Upright frame of a portable oil-sealed vacuum pump: pump and oil bath on one face, motor on the other. Datum: shaft axis at the pump face; x sideways, y up, z toward the motor.

- Pump: hub Ø21.97 x 3.5 on the axis; M5 screws at (±18, 28), (±24, -30), reaching up to 9 mm in. Its Ø7 suction hole at (-29, 28) seals with a 9 x 1.5 O-ring.
- Oil housing: M5 screws at (±44.5, 9 ±55.5); seal line 93 x 115 inside them.
- Shaft: lip seal 10 x 26 x 7 at z 10 to 17; 6201 bearing at z 18 to 28. Pump and bearing must be concentric.
- Motor tube: bore 90, end at z 17; four M4 ties at (±28.6, ±28.6), tips at z 20. Start contacts: M3 at (±27, 0), z 28.
- Inlet fitting: M10 x 1, from above, x -29.
- Base: y -53, M5 at x ±26, z 8.5.
- Load: 55 N, 35 mm ahead of the face, when snatched up.
- 20,000 a year.

The load is only 2 N m, so alignment and tightness decide the shape. It is die-cast in aluminium A380, 102 x 124 x 17 mm, with a 14 mm deep pocket on the oil side that leaves a 3 mm web. Bosses and ribs in the pocket carry the pump.

The 22 mm pilot, 26 mm seal seat and 32 mm bearing seat are turned in one chucking with the 89.9 mm motor spigot, so pump and motor share one axis. A notch under the pilot lets oil in to the coupling and the lip seal.

Suction stays inside the casting: a 7.5 mm riser drops from the inlet thread and meets a 7 mm hole to the pump face, where a 1.15 mm groove squeezes the 1.5 mm O-ring by 23%. Side cores form the riser and the base holes. The tie and contact posts rise to z 28, which gives the M4 ties 8 mm of thread. The M5 pump threads are 10.5 mm deep, because aluminium needs the length.

CAD program (FreeCAD, mm):

```python
"""Trestle."""

import FreeCAD as App
import Part
from FreeCAD import Vector
from math import asin, atan2, cos, degrees, radians, sin, tan

AXIS = 69  # height of the motor axis
CAST = 3
ROOT_R = 0.8
STOCK = 0.4
PITCH = {3: 0.5, 4: 0.7, 5: 0.8, 6: 1, 10: 1, 20: 1.5}
BASE_T = 2
FOOT_H = 14
BASE_TOP = FOOT_H + BASE_T
FRAME_W, FRAME_H, FRAME_T, FRAME_R = 102, 124, 17, 6
MID = FRAME_T / 2
FRAME_LOW = BASE_TOP - AXIS
RISE, FRAME_HIGH = FRAME_LOW + FRAME_H / 2, FRAME_LOW + FRAME_H  # middle and top, over the motor axis
CORNERS = [(a * 44.5, b * 55.5) for a in (1, -1) for b in (1, -1)]  # housing screws
FRAME_SCREWS = [(x, y + RISE) for x, y in CORNERS]
SEAL_LAND, THREAD_DEPTH = 2.4, 10.5
BASE_SCREWS = (26, -26)  # into the trestle
INLET_Y = -29
INLET_DEPTH, DUCT_D, RISER_D = 14, 7, 7.5
SUCTION, SUCTION_GROOVE = (INLET_Y, 28), (9, 13, 1.15)  # groove for an O-ring 9 x 1.5
PILOT_D = 22  # H7 bore that centres the pump by the hub of its front plate
LIP_D = 26
LIP_W = 7
LIP_X = 10
BEARING_D, BEARING_W, FRONT_BEARING, BEARING_RELIEF = 32, 10, 18, 27  # H7 seat, in which the 6201 bearing slides
POST_X, CONTACT_POSTS = 28, [(27, 0), (-27, 0)]
SEAL_LOOP = (93, 115, 5.8, 4.5)
MODULE_SCREWS = [(18, 28), (-18, 28), (-24, -30), (24, -30)]  # into the trestle
HUB_L = 3.5
SHELL_BORE = 90
SHELL_D = 96
SPIGOT_D, SPIGOT_L, LEAD_IN = SHELL_BORE - 0.1, 3, 0.5
TIES = [(40.5 * cos(radians(a)), 40.5 * sin(radians(a))) for a in range(45, 360, 90)]
POST_THREADS = [(TIES, 4, 9.3), (CONTACT_POSTS, 3, 7)]  # size and depth


def turned(*points):
    """A body of revolution about Z from (radius, z) corners."""
    corners = [Vector(r, 0, z) for r, z in points]
    face = Part.Face(Part.makePolygon(corners + corners[:1]))
    return face.revolve(Vector(0, 0, 0), Vector(0, 0, 1), 360)


def ring(outside, bore, z0, z1):
    return turned((bore / 2, z0), (outside / 2, z0), (outside / 2, z1), (bore / 2, z1))


def boss(d, z0, z1, draft=2):
    """A cone that is d across at z1 and grows by its draft toward z0."""
    return turned((0, z0), (d / 2 + abs(z1 - z0) * tan(radians(draft)), z0), (d / 2, z1), (0, z1))


def drilled(d, depth):
    return turned((0, 0), (d / 2, 0), (d / 2, -depth), (0, -depth - 0.3 * d))


def drill_depth(m, depth):
    return depth + 2.5 * PITCH[m]


def tapped(m, depth):
    """A blind tapped hole, down from z = 0."""
    core, bottom = (m - PITCH[m]) / 2, drill_depth(m, depth)
    return turned((0, 0), (m / 2, 0), (m / 2, -depth), (core, -depth), (core, -bottom), (0, -bottom - 0.6 * core))


def cored(m, depth):
    """The tapered lead that a core pin leaves for a tapped hole, down from z = 0."""
    r = (m - PITCH[m]) / 2 - 0.2
    return turned((0, 1), (r, 1), (r - 0.03 * (depth + 1), -depth), (0, -depth))


def placed(body, spots, tilt=0):
    """Copies of a body, tilted about X, at the spots."""
    shape = body.rotated(Vector(0, 0, 0), Vector(1, 0, 0), tilt)
    return [shape.translated(Vector(*spot)) for spot in spots]


def seam_at(body, angle):
    """The body with the seam of its round faces turned to the angle about Z."""
    return body.rotated(Vector(0, 0, 0), Vector(0, 0, 1), angle)


def on_arc(arc, angle, z, inset):
    """The point of an arc where the outline faces the angle."""
    x, y, r = arc[:3]
    return Vector(x + (r - inset) * cos(radians(angle)), y + (r - inset) * sin(radians(angle)), z)


def drafted(arcs, z0, z1, draft):
    """A body that narrows by its draft from z0 to z1.

    Its outline runs counterclockwise through tangent arcs (x, y, radius, start, end),
    joined by lines. The angles are those of the outward normal; hollow arcs have a negative radius.
    """
    levels = [(z0, 0), (z1, abs(z1 - z0) * tan(radians(draft)))]
    faces, rims = [], [[], []]
    for arc, following in zip(arcs, arcs[1:] + arcs[:1]):
        start, end = arc[3:]
        first, last = min(start, end), max(start, end)
        side = Part.makeLine(on_arc(arc, first, *levels[0]), on_arc(arc, first, *levels[1]))
        faces.append(side.revolve(Vector(arc[0], arc[1], 0), Vector(0, 0, 1), last - first))
        a, b = [on_arc(arc, end, *level) for level in levels]
        c, d = [on_arc(following, following[3], *level) for level in levels]
        straight = (c - a).Length > 1e-6
        if straight:
            faces.append(Part.Face(Part.makePolygon([a, c, d, b, a])))
        for rim, level, p, q in zip(rims, levels, (a, b), (c, d)):
            middle = on_arc(arc, (start + end) / 2, *level)
            rim.append(Part.Arc(on_arc(arc, start, *level), middle, p).toShape())
            if straight:
                rim.append(Part.makeLine(p, q))
    faces += [Part.Face(Part.Wire(rim)) for rim in rims]
    return Part.Solid(Part.Shell(faces))


def drafted_block(x, y, width, length, z0, z1, draft):
    """A block, centred at x and y, that narrows by its draft from z0 to z1."""
    height = abs(z1 - z0)
    inset = height * tan(radians(draft))
    w, h = width / 2, length / 2
    wedge = Part.makeWedge(-w, 0, -h, inset - h, inset - w, w, height, h, h - inset, w - inset)
    return wedge.rotated(Vector(0, 0, 0), Vector(1, 0, 0), 90 if z1 > z0 else -90).translated(Vector(x, y, z0))


def rounded_rectangle(width, height, r):
    x, y = width / 2 - r, height / 2 - r
    return [(x, y, r, 0, 90), (-x, y, r, 90, 180), (-x, -y, r, 180, 270), (x, -y, r, 270, 360)]


def seal_line(grow=0.0):
    """The line of the housing seal, which passes inside the four screws."""
    width, height, around_screw, corner = SEAL_LOOP
    reach = around_screw + corner  # from a screw to the centres of the corner arcs beside it
    lean = degrees(asin((CORNERS[0][0] - width / 2 + corner) / reach))
    arcs = []
    for i, side in ((0, 0), (2, 90), (3, 180), (1, 270)):
        x, y = CORNERS[i]
        a, b = side + 90 - lean, side + lean
        arcs += [
            (x - reach * cos(radians(a)), y - reach * sin(radians(a)), corner + grow, side, a),
            (x, y, grow - around_screw, a, b),
            (x - reach * cos(radians(b)), y - reach * sin(radians(b)), corner + grow, b, side + 90),
        ]
    return arcs


def trestle_casting():
    web = FRAME_T - CAST
    outline = rounded_rectangle(FRAME_W, FRAME_H + 3 * STOCK, FRAME_R)
    p = drafted(outline, -STOCK, FRAME_T + STOCK, 1).translated(Vector(0, RISE, 0))

    # Oil side: a pocket with the pump's bosses, ribs and the suction duct
    pocket = drafted(seal_line(-SEAL_LAND), -STOCK, web, 2.5).translated(Vector(0, RISE, 0))
    p = p.cut(pocket)
    p = p.makeFillet(ROOT_R, [e for e in p.Edges if abs(e.CenterOfMass.z - web) < 0.1])
    p = p.fuse(boss(PILOT_D + 8, web, -STOCK, 2.5))
    p = p.fuse(placed(seam_at(boss(10, web, -STOCK, 2.5), 180), MODULE_SCREWS))
    p = p.fuse(placed(boss(15.5, web, -STOCK, 2.5), [SUCTION]))
    for x, y in MODULE_SCREWS:
        a = degrees(atan2(y, x))
        slot = [(x, y, 1.8, a - 90, a + 90), (0.3 * x, 0.3 * y, 1.8, a + 90, a + 270)]
        p = p.fuse(drafted(slot, web, 4, 2.5))
    ducts = [(INLET_Y, SUCTION[1], FRAME_HIGH - 4, 13.5), (INLET_Y, FRAME_HIGH - INLET_DEPTH - 5, FRAME_HIGH - 4, 16)]
    for x, y0, y1, width in ducts + [(x, FRAME_LOW + 4, -31, 9) for x in BASE_SCREWS]:
        bottom = MID - width / 2 + 0.3
        duct = drafted_block(x, (y0 + y1) / 2, width, y1 - y0, web, bottom, 2.5)
        edges = [e for e in duct.Edges if e.CenterOfMass.z < bottom + 0.01 and abs(e.CenterOfMass.x - x) > 0.1]
        p = p.fuse(duct.makeFillet(0.4 * width, edges))
    # lets oil in to the coupling and the lip seal
    p = p.cut(drafted_block(0, -PILOT_D / 2 - 2, 4, 10, -STOCK, HUB_L + 3 - STOCK, 3))

    # Motor side: spigot, bearing boss, posts for tie screws and start contacts
    spigot = SPIGOT_D / 2 + STOCK
    rim = turned((41, FRAME_T), (spigot + 0.1, FRAME_T), (spigot, FRAME_T + SPIGOT_L), (41.3, FRAME_T + SPIGOT_L))
    p = p.fuse(seam_at(rim, 45))
    p = p.fuse(boss(BEARING_D + 6, FRAME_T, FRONT_BEARING + BEARING_W))
    for spots, m, depth in POST_THREADS:
        p = p.fuse(placed(boss(1.9 * m, FRAME_T, POST_X), spots))
    roots = []
    for e in p.Edges:
        c = e.CenterOfMass
        if FRAME_T < c.z < FRAME_T + 1 and max(abs(c.x), abs(c.y)) < SHELL_D / 2:
            roots.append(e)
    p = p.makeFillet(ROOT_R, roots)

    # Core pins for the bore, the suction passage, the tapped holes and the lump beside the inlet
    p = p.cut(placed(boss(2.6, FRAME_T + 1, FRAME_T - 7, 2), [(INLET_Y - 9.5, FRAME_HIGH - 5.5)]))
    p = p.cut(placed(cored(4, 9), [(x, y, POST_X) for x, y in TIES]))
    for spots, depth in ((FRAME_SCREWS, FRAME_T + 1), (MODULE_SCREWS, 11)):
        p = p.cut(placed(cored(5, depth), spots, 180))
    p = p.cut(placed(cored(5, 11), [(x, FRAME_LOW, MID) for x in BASE_SCREWS], 90))
    p = p.cut(placed(boss(DUCT_D - 1.2, -1, MID + 3, 1.5), [SUCTION]))
    inlet = [(INLET_Y, FRAME_HIGH, MID)]
    p = p.cut(placed(cored(10, INLET_DEPTH + 3), inlet, -90))
    p = p.cut(placed(boss(RISER_D - 1.4, -INLET_DEPTH - 2, SUCTION[1] + 6 - FRAME_HIGH, 1.3), inlet, -90))
    seat, relief, lip, eye = BEARING_D / 2 - STOCK, BEARING_RELIEF / 2 - STOCK, LIP_D / 2 - STOCK, PILOT_D / 2
    bore = turned(
        (0, -1), (eye + 1.4, -1), (eye - 0.3, 0.7), (eye - 0.75, LIP_X + STOCK), (lip - 0.3, LIP_X + STOCK), (lip, LIP_X + LIP_W + STOCK),
        (relief, FRONT_BEARING + STOCK), (seat - 0.4, FRONT_BEARING + STOCK), (seat, POST_X), (0, POST_X)
    )
    return p.cut(seam_at(bore, -90))


SEATS = [(PILOT_D, 0), (PILOT_D, LIP_X), (LIP_D, LIP_X), (LIP_D, LIP_X + LIP_W), (BEARING_RELIEF, FRONT_BEARING),
         (BEARING_D, FRONT_BEARING), (BEARING_D, POST_X - LEAD_IN), (BEARING_D + 2 * LEAD_IN, POST_X)]

p = trestle_casting()
p = p.common(Part.makeBox(FRAME_W + 2, FRAME_H, 2 * POST_X, Vector(-FRAME_W / 2 - 1, FRAME_LOW, 0)))
p = p.cut(ring(2 * FRAME_H, SPIGOT_D, FRAME_T, POST_X))
p = p.cut(turned((0, 0), *((d / 2, z) for d, z in SEATS), (0, POST_X)))
p = p.cut(placed(Part.makeCylinder(5 / 2, POST_X), FRAME_SCREWS))
p = p.cut(placed(tapped(5, THREAD_DEPTH), MODULE_SCREWS, 180))
p = p.cut(placed(seam_at(drilled(DUCT_D, MID + DUCT_D / 2), 90), [SUCTION], 180))
p = p.cut(placed(ring(SUCTION_GROOVE[1], SUCTION_GROOVE[0], 0, SUCTION_GROOVE[2]), [SUCTION]))
# M10 x 1 for the inlet tee
p = p.cut(placed(tapped(10, INLET_DEPTH), [(INLET_Y, FRAME_HIGH, MID)], -90))
p = p.cut(placed(seam_at(drilled(RISER_D, FRAME_HIGH - SUCTION[1]), 90), [(INLET_Y, FRAME_HIGH, MID)], -90))
p = p.cut(placed(tapped(5, THREAD_DEPTH), [(x, FRAME_LOW, MID) for x in BASE_SCREWS], 90))
for spots, m, depth in POST_THREADS:
    p = p.cut(placed(tapped(m, depth), [(x, y, POST_X) for x, y in spots]))

result = p
Part.show(result)
```
